A pair of upright plates hangs under a vehicle's steering yoke and holds the pin on which the rear axle beam rocks. Both plates are alike. Datum: the pin's axis; x across, z up.

- Pin: 60 mm. An 8 mm dowel at z 40 keeps it from turning.
- Yoke plate, 140 mm wide: underside at z 152, welded.
- Two stop bars, one each side, held by M12 screws at x ±129.5, z 2.0 and x ±173.1, z −4.1.
- A steering lug is welded to one plate's face at z 100 to 115. It can push with 22 kN square to the plate, through an eye at x 149.
- The stops take 15 kN at x ±150, shared by both plates.
- Drums begin at x ±230 and rock with the beam, 8° each way about the pin.
- Outdoors, shock loads. Two a year.

The load that sizes this plate comes from the side: the steering lug pushes its face 44 mm below the top weld. That is 22 kN × 44 mm = 0.97 kN m on a section 140 mm wide. At 20 mm thick the modulus is 9,330 mm³ and the stress 104 MPa, which alone would do.

But the lug's eye sits at x 149, so the same push also twists the plate with 22 kN × 149 mm = 3.3 kN m. On 140 × 20 mm this is 193 MPa of shear, and together with the bending about 350 MPa, while S355 of this thickness yields at 345 MPa. At 30 mm the bending falls to 46 MPa and the shear to 90 MPa, together about 160 MPa. So I plasma cut both plates from 30 mm S355.

The 10 mm more than a 20 mm plate lies on the outside, because the rear beam's pivot fills the space between the plates. I ask the designers of the neighbouring parts for four changes to suit: a yoke plate 10 mm longer at each end, a pin 20 mm longer, stop screws M12 × 45 in place of M12 × 35, and a steering lug cut back 10 mm where it meets the plate, so that its eye stays where it is.

The outline starts 140 mm wide at the yoke plate, for a full weld. It spreads to wings 196 mm each side, which hold the four 13.5 mm stop screw holes and stay about 30 mm clear of the drums as these rock. Below the pin the plate ends at 58 mm, leaving 28 mm under the 60 mm hole.

Plasma is too rough for a pin fit. The pin's hole is bored in line through both plates after welding, which also removes weld distortion. The 8 mm and 13.5 mm holes are too small for plasma in plate this thick, so they are drilled, and the dowel's is reamed to 8 H7.

The part in build123d (millimetres):

```python
"""Yoke cheek, drawn flat: x runs across and y up, so y here is the brief's z. The pin's axis is z."""

from build123d import *

SIDES = (-1, 1)  # left, right
UP = (Align.CENTER, Align.CENTER, Align.MIN)
CLEAR = {3: 3.4, 4: 4.5, 5: 5.5, 6: 6.6, 8: 9, 10: 11, 12: 13.5, 16: 17.5, 20: 22}  # clearance holes
SHAFT_D = 60  # the pin
BUFFER_H = 25
BUFFER_GIVE = 5  # squeeze of the rubber buffer on each stop bar, under 15 kN at the end of the beam's range
REAR_ROCK = 8
YOKE_Z = 672
CHEEK_T = 30  # at 20 the steering lug's push, which also twists the plate, would reach yield
YOKE_HALF = 70
ROCK_Z = 520
ROCKING_DOWEL = 40
BEAM_H = 80
BEAM_Z = 615
STOP_X, STOP_BAR, STOP_BOLT = 150, (80, 30), 22
STOP_SEATS = [Rot(0, s * REAR_ROCK, 0) * Pos(s * STOP_X, 0, BEAM_Z - BEAM_H / 2 - ROCK_Z - BUFFER_H + BUFFER_GIVE) for s in SIDES]  # square to the beam at the end of its range


def outline(*points):
    """A flat outline from its corners; a third number rounds that corner."""
    turn = sum(a[0] * b[1] - a[1] * b[0] for a, b in zip(points, points[1:] + points[:1]))
    with BuildSketch() as flat:
        Polygon(*[p[:2] for p in (points if turn > 0 else points[::-1])], align=None)
        for x, y, radius in (p for p in points if len(p) > 2):
            fillet(flat.vertices().sort_by_distance((x, y, 0))[0], radius)
    return flat.sketch


def drill(diameter, points, depth=None):
    """Holes along z: through, or so deep under each point or place."""
    with Locations(*points):
        if depth is None:
            Hole(diameter / 2)
        else:
            with Locations((0, 0, -depth)):
                Cylinder(diameter / 2, depth, align=UP, mode=Mode.SUBTRACT)


STOP_BOLTS = [(round(p.X, 1), round(p.Z, 1)) for p in ((seat * Pos(w * STOP_BOLT, 0, -STOP_BAR[1] / 2)).position for seat in STOP_SEATS for w in SIDES)]

wing, top = STOP_X + STOP_BAR[0] / 2 + 6, YOKE_Z - ROCK_Z
with BuildPart() as cheek:
    extrude(outline((-YOKE_HALF, top), (-wing, 10, 20), (-wing, -35, 10), (-40, -58, 40), (40, -58, 40), (wing, -35, 10), (wing, 10, 20), (YOKE_HALF, top)), amount=CHEEK_T)
    Hole(SHAFT_D / 2)
    drill(CLEAR[12], STOP_BOLTS)
    drill(8, [(0, ROCKING_DOWEL)])

result = cheek.part
```
